Oil leaving a turbocharger's thrust bearing is flung outward by a spinning sleeve, and it must not reach the shaft seal just beyond. We need a piece that catches it and sends it down to the drain. Datum is the bearing's outer face, on the shaft axis.

- Bearing: 41.8 mm across, with a drain notch 16 mm wide that starts 11 mm below the axis. Three M3 button screws, heads 5.7 mm across, hold it at 17.5 mm radius, at 25, 155 and 245 degrees, with the drain at 90. They can hold your piece too.
- Sleeve: a 20 mm flange reaching 1.8 mm out from the datum, then a 13.5 mm neck. It turns at 98,000 rpm.
- Backplate: a flat floor 3.2 mm out, inside a 42.6 mm bore.

Hot engine oil, no load. 20,000 a year.

There are only 1.4 mm between the sleeve's flange and the backplate's floor, so this has to be thin sheet: 0.5 mm DC01 steel, drawn and pierced. Oil keeps it from rusting.

The rim lies flat on the bearing under the three screws, through 3.4 mm holes. The middle is drawn up into a shallow dish whose underside is 2.2 mm above the bearing. That leaves 0.4 mm over the spinning flange and 0.5 mm to the floor behind. The dish's sloping side stands outside the flange and turns the flung oil back. A 15 mm hole passes the neck with 0.75 mm all round, so little oil gets through to the seal. The outline repeats the bearing's, 41.8 mm with the same 16 mm notch, so the caught oil has an open way down to the drain.

CAD program (FreeCAD, mm):

```python
"""Oil deflector. The shaft is the z axis; the bearing's outer face is z = 174, and y points down to the drain."""

import FreeCAD as App
import Part
from FreeCAD import Vector
from math import copysign, cos, radians, sin, tan

Z_THRUST = 170
THRUST_T = 4
THRUST_R = 21
COLLAR_R = 10
THRUST_SCREW_R, THRUST_SCREW_ANGLES, M3_FREE = 17.5, (25, 155, 245), 3.4  # uneven, so that the bearing fits one way only
Z_FLINGER, DEFLECTOR_T, Z_WELL = 175.8, 0.5, 177.2
SLEEVE_BORE = 14


def polar(r, angle):
    return r * cos(radians(angle)), r * sin(radians(angle))


def outline(points):
    """A face through points (x, y) or (x, y, corner radius); the last point is a sharp corner."""
    corners = [Vector(p[0], p[1], 0) for p in points]
    edges = []
    start = corners[-1]
    for p, before, corner, after in zip(points, corners[-1:] + corners, corners, corners[1:] + corners[:1]):
        if len(p) == 3:
            radius = p[2]
            a = (before - corner).normalize()
            b = (after - corner).normalize()
            half = a.getAngle(b) / 2
            first = corner + a * (radius / tan(half))
            middle = corner + (a + b).normalize() * (radius / sin(half) - radius)
            last = corner + b * (radius / tan(half))
            edges.append(Part.LineSegment(start, first).toShape())
            edges.append(Part.Arc(first, middle, last).toShape())
            start = last
        else:
            edges.append(Part.LineSegment(start, corner).toShape())
            start = corner
    return Part.Face(Part.Wire(edges))


def turned(points):
    """The outline (r, z), revolved about z."""
    face = outline(points)
    face.rotate(Vector(0, 0, 0), Vector(1, 0, 0), 90)
    return face.revolve(Vector(0, 0, 0), Vector(0, 0, 1), 360)


def shell(points, t):
    """A drawn wall: t thick to the left of the line (r, z, corner radius on that line), revolved about z."""
    ways = [Vector(b[0] - a[0], b[1] - a[1], 0).normalize() for a, b in zip(points, points[1:])]
    other = []
    for p, a, b in zip(points, ways[:1] + ways, ways + ways[-1:]):
        q = Vector(p[0], p[1], 0) + Vector(-a.y - b.y, a.x + b.x, 0) * (t / (1 + a.dot(b)))
        other.append((q.x, q.y, *(r - copysign(t, a.cross(b).z) for r in p[2:])))
    return turned(points + other[::-1])


THRUST_SCREWS = [polar(THRUST_SCREW_R, angle) for angle in THRUST_SCREW_ANGLES]


def thrust_outline():
    """A disc with its holes and a notch through which oil falls to the drain."""
    height = Z_WELL - Z_THRUST
    notch = Part.makeBox(16, 20, height, Vector(-8, THRUST_R - 10, Z_THRUST))
    upright = [e for e in notch.Edges if abs(e.tangentAt(e.FirstParameter).z) > 0.99]
    notch = notch.makeFillet(3, upright)
    disc = Part.makeCylinder(THRUST_R - 0.1, height, Vector(0, 0, Z_THRUST))
    bore = Part.makeCylinder((SLEEVE_BORE + 1) / 2, height, Vector(0, 0, Z_THRUST))
    screws = [Part.makeCylinder(M3_FREE / 2, height, Vector(x, y, Z_THRUST)) for x, y in THRUST_SCREWS]
    for tool in [bore, *screws, notch]:
        disc = disc.cut(tool)
    return disc


Z_DEFLECTOR = Z_THRUST + THRUST_T
DEFLECTOR = [(0, Z_FLINGER + 0.4), (COLLAR_R + 1.3, Z_FLINGER + 0.4, 1), (COLLAR_R + 3.2, Z_DEFLECTOR, 1.5), (THRUST_R, Z_DEFLECTOR)]

result = shell(DEFLECTOR, DEFLECTOR_T).common(thrust_outline())
Part.show(result)
```
